- The arm that a servo's owner links to a steering or control rod; sold fitted, and seen first on the shelf.
- Datum: end of the servo's shaft, z 0, z up, mm.
- Shaft: spline with 25 teeth, 5.9 over tips, 5.3 over roots, running from z 0 down to -3.8. An M3 x 6 screw, head 5.5, enters from above; thread 6 deep.
- Case below: flat at z -3.6, with a raised ring 10.3 to 11.3 across, up to z -3.4.
- Rods: clevis pins of 1.5, to sit 6.5 to 9 from the axis, on any side.
- Everything within a 28 mm circle.
- Worst load: 0.54 N m, all of it at one pin.
- Dust and damp hands. 50,000 a year.

Rods may come from any side, so a round disc with four holes at right angles suits better than a single arm, and it can be turned from bar. It is 25 across and 1.8 thick in 6061-T6. The 1.6 holes lie on a 15.5 circle; a stalled pin pulls 540 / 7.75 = 70 N and presses with 70 / (1.5 x 1.8) = 26 MPa, far below the alloy's yield.

A 9.0 hub reaches down to z -3.3. It ends 0.1 above the top of the case's raised ring and 0.3 above the flat.

The socket is broached 0.05 larger than the spline. At its bottom a 6.2 wide groove, 0.5 high, gives the chips somewhere to go, which leaves about 2.3 of full teeth. Torque makes 540 / 2.8 = 193 N there, about 12 MPa if all teeth share it.

A 1.0 web rests on the shaft's end, so the screw clamps metal to metal and still has 5 mm in the thread. A shallow dimple near the rim marks the position. Blue anodising guards the surface.

CAD program (CadQuery, mm):

```python
"""Horn. z = 0 is the top face."""

import math
import cadquery as cq

INSIDE_R = 0.4
BREAK = 0.1
SPLINE_TEETH = 25
SPLINE_D = 5.9
SPLINE_ROOT = 5.3
HORN_D = 25.0
HORN_T = 1.8
HORN_EDGE = 0.3
HORN_CIRCLE, HORN_HOLE, HORN_HOLES = 15.5, 1.6, 4
MARK_R, MARK_D, MARK_DEEP = 10.7, 1.5, 0.2
HORN_ANGLE = 180 / SPLINE_TEETH
HUB_D, HORN_H, HORN_WEB, HORN_BORE = 9.0, 4.3, 1.0, 3.2
SPLINE_PLAY, CHIP_ROOM_D, CHIP_ROOM_W = 0.05, 6.2, 0.5


def above(z):
    """A sketch plane at height z that extrudes upward."""
    return cq.Workplane("XY", origin=(0, 0, z))


def spline_points(play=0.0, turn=0.0):
    """The corners of the 25T servo spline, with a tooth at the angle turn."""
    tip, root = (SPLINE_D + play) / 2, (SPLINE_ROOT + play) / 2
    corners = [(r, math.radians(turn + (k + share) * 360 / SPLINE_TEETH))
               for k in range(SPLINE_TEETH) for r, share in ((root, -0.4), (tip, -0.1), (tip, 0.1), (root, 0.4))]
    return [(r * math.cos(a), r * math.sin(a)) for r, a in corners]


socket_r = (SPLINE_ROOT + SPLINE_PLAY) / 2

disc = above(-HORN_T).circle(HORN_D / 2).extrude(HORN_T).edges("%CIRCLE").chamfer(HORN_EDGE)
hub = above(-HORN_H).circle(HUB_D / 2).extrude(HORN_H).faces("<Z").edges().chamfer(HORN_EDGE)

horn = (
    disc.union(hub)
    # the corner between hub and disc
    .edges(cq.selectors.RadiusNthSelector(1)).edges(">Z").fillet(INSIDE_R)
    .faces(">Z").workplane(origin=(0, 0, 0)).hole(HORN_BORE)
    .faces(">Z").workplane(origin=(0, 0, 0))
    .polarArray(HORN_CIRCLE / 2, 0, 360, HORN_HOLES).hole(HORN_HOLE)
    .faces(">Z").workplane(origin=(0, 0, 0))
    .pushPoints([(MARK_R, 0)]).hole(MARK_D, MARK_DEEP)
)

# Socket for the 25T servo spline, with a lead-in and room for the broach's chips
socket = above(-HORN_H).polyline(spline_points(SPLINE_PLAY, HORN_ANGLE)).close().extrude(HORN_H - HORN_WEB)
chip_room = above(-HORN_WEB - CHIP_ROOM_W).circle(CHIP_ROOM_D / 2).extrude(CHIP_ROOM_W)
lead_in = cq.Workplane(obj=cq.Solid.makeCone(
    CHIP_ROOM_D / 2, socket_r - BREAK, CHIP_ROOM_D / 2 - socket_r + BREAK, pnt=cq.Vector(0, 0, -HORN_H)))

result = horn.cut(socket).cut(chip_room).cut(lead_in)
```
